Each end of a small motor's stator needs a piece that keeps the coils off the iron. The stack has twelve teeth 2.4 mm wide, a 19 mm bore and slots with 1.4 mm mouths that end at 15.4 mm radius. Paper liners 0.2 mm thick stand 2 mm out of the slots. A needle winds one coil round each tooth, over this piece, and the end turns build up 1.8 mm high between 10.6 and 15.2 mm radius. Live wire must have at least 2 mm of surface to the iron. A round room of Ø32.8 surrounds it, 5.4 mm high above the stack. An Ø18.4 rotor turns inside. At one end of the motor a ring-shaped circuit board of Ø32 rests on it. The winding runs on 200 V at about 115 °C. Two go in each motor, so 20,000 a year.

Heat, mains voltage and thin walls point to flame-retardant PBT with 30% glass. At 20,000 a year it is injection moulded. All its shape lies in one half of the mould under a flat plate, so the tool has no slides. The rim and horns lie 4.5 mm deep in the mould, and with straight walls they would drag as they are pushed out. So all upright walls, the bars' too, have 0.5° of draft, full size at the stack and thinner toward the top; that takes 4.5 × tan 0.5° = 0.04 mm off each face at the top and leaves the rim 0.72 mm thick there.

It has the same slots as the stator sheets, so the ends of the liners locate it. Over each tooth lies a bar 2 mm thick, which gives the 2 mm from wire to iron. Its upper edges are rounded to 0.5 mm, so the wire bends over them without a nick.

A rim of Ø32.4 and twelve inner horns stand 4.5 mm high. The coils reach 2 + 1.8 = 3.8 mm, so both guard them by 0.7 mm, and the board on top stays clear of the coils. The rim is 0.8 mm thick at the stack, starting where the slots end.

The model, in build123d:

```python
"""End insulator. It has the sheets' slots, so the ends of the liners locate it."""

import math
from build123d import *

SLOTS = 12
STATOR_BORE, SHOE_R, YOKE_R, TOOTH_W, SLOT_MOUTH = 19, 10.1, 15.4, 2.4, 1.4
SLOT_CORNER_R = 0.25
LINER_T = 0.2
INSULATOR_T, INSULATOR_H, INSULATOR_D, INSULATOR_EDGE_R = 2, 4.5, 32.4, 0.5
WEDGE_T = 0.3
COIL_R = SHOE_R + LINER_T + WEDGE_T
DRAFT = 0.5  # on all upright walls: full size at the stack, thinner toward the top
LEAN = INSULATOR_H * math.tan(math.radians(DRAFT))
BAR_R = COIL_R - 0.1  # the bars start inside the horns, whose backs lean away from them


def beside_tooth(along, across):
    """A point of the slot on +x, given along the tooth above it and across from that tooth's middle."""
    return tuple(Vector(along, -across).rotate(Axis.Z, 180 / SLOTS))[:2]


def on_shoe(along, y):
    """The point, y from the slot's middle, of a face that lies square across that tooth."""
    half = math.pi / SLOTS
    return (along - y * math.sin(half)) / math.cos(half), y


def both_sides(upper):
    return [(x, -y) for x, y in reversed(upper)] + upper


def slot_corners(inset=0):
    """The slot on +x, from one end of its round floor through its mouth to the other; inset is the thickness of what lines it."""
    shoe, yoke, flank, mouth = SHOE_R + inset, YOKE_R - inset, TOOTH_W / 2 + inset, SLOT_MOUTH / 2 - inset
    return both_sides([(STATOR_BORE / 2 - 1, mouth), on_shoe(shoe, mouth), beside_tooth(shoe, flank), beside_tooth(math.sqrt(yoke**2 - flank**2), flank)])


def slot_outline(inset=0):
    corners = slot_corners(inset)
    with BuildSketch() as slot:
        with BuildLine():
            Polyline(*corners)
            ThreePointArc(corners[-1], (YOKE_R - inset, 0), corners[0])
        make_face()
        if not inset:
            fillet(slot.vertices().filter_by(lambda corner: abs(corner.Y) > SLOT_MOUTH / 2 + 0.01), SLOT_CORNER_R)
    return slot.sketch


def stator_outline(outside_d):
    slot = slot_outline()
    with BuildSketch() as outline:
        Circle(outside_d / 2)
        Circle(STATOR_BORE / 2, mode=Mode.SUBTRACT)
        with PolarLocations(0, SLOTS, 180 / SLOTS):
            add(slot, mode=Mode.SUBTRACT)
    return outline.sketch


plate = stator_outline(INSULATOR_D)
with BuildSketch(Plane.YZ.offset(BAR_R)) as bar:  # the wire bends over its round edges
    Trapezoid(TOOTH_W, INSULATOR_T, 90 - DRAFT, align=(Align.CENTER, Align.MIN))
    fillet(bar.vertices().group_by(Axis.Y)[-1], INSULATOR_EDGE_R)
with BuildSketch() as horns:  # horns and rim keep the coils' ends in
    add(plate)
    RegularPolygon(COIL_R, SLOTS, major_radius=False, rotation=180 / SLOTS, mode=Mode.INTERSECT)
with BuildSketch(Plane.XZ) as rim:
    Polygon((YOKE_R, 0), (INSULATOR_D / 2, 0), (INSULATOR_D / 2 - LEAN, INSULATOR_H), (YOKE_R + LEAN, INSULATOR_H), align=None)
with BuildPart() as insulator:
    extrude(horns.sketch, amount=INSULATOR_H, taper=DRAFT)
    revolve(rim.sketch, Axis.Z)
    tooth = extrude(bar.sketch, amount=(YOKE_R + INSULATOR_D / 2) / 2 - BAR_R, mode=Mode.PRIVATE)
    with PolarLocations(0, SLOTS):
        add(tooth)

result = insulator.part
```
